Here is a pin job: carry one chain idler between two cheeks.

The cheeks are 3.04 mm steel, 13 mm apart inside and 19.1 mm over their outer faces, with 6 mm holes in line. Between them the idler turns on a bronze bush, 6 mm in the bore and 12.3 mm long. The pin needn't turn.

The idler loads it with 123 N across its axis. There is no end load beyond a light rub. It goes in from one side only, once the idler is between the cheeks, and service must be able to take it out again with hand tools. Indoor air with some damp. Two per machine, 800 a year.

A headed pin with a spring clip goes in from one side and comes out again without a press. The stem is 5.9 mm, a free fit in both the bush and the cheeks.

Taken as a point load midway between the cheeks' centres, 16 mm apart, 123 N gives 123 × 16 / 4 = 490 N mm. On 20 mm³ that is 24 MPa, so free-cutting steel is strong enough, and it turns cleanly.

The head is 9.525 mm across, the bar's own size, and 3 mm thick. A groove 5 mm in diameter and 0.8 mm wide starts 19.7 mm under the head. That is 0.6 mm beyond the cheeks' outer face, so the clip never binds. The stem runs on to 23 mm, leaving 2.5 mm behind the groove, with a 0.4 mm chamfer to find the holes. Zinc plating keeps off rust.

The model, in CadQuery:

```python
"""Axle."""

import cadquery as cq

AXLE_D = 5.9
AXLE_HEAD_D = 9.525
AXLE_HEAD_H = 3
AXLE_L = 23
CLIP_D = 5
CLIP_GROOVE = 0.8
CLIP_AT = 19.7


def ring(bore, outside, height):
    return cq.Workplane("XY").circle(outside / 2).circle(bore / 2).extrude(height)


axle = (
    cq.Workplane("XY")
    .circle(AXLE_HEAD_D / 2)
    .extrude(-AXLE_HEAD_H)
    .union(cq.Workplane("XY").circle(AXLE_D / 2).extrude(AXLE_L))
    .faces(">Z")
    .edges()
    .chamfer(0.4)
    .cut(ring(CLIP_D, AXLE_HEAD_D, CLIP_GROOVE).translate((0, 0, CLIP_AT)))
)

result = axle
```
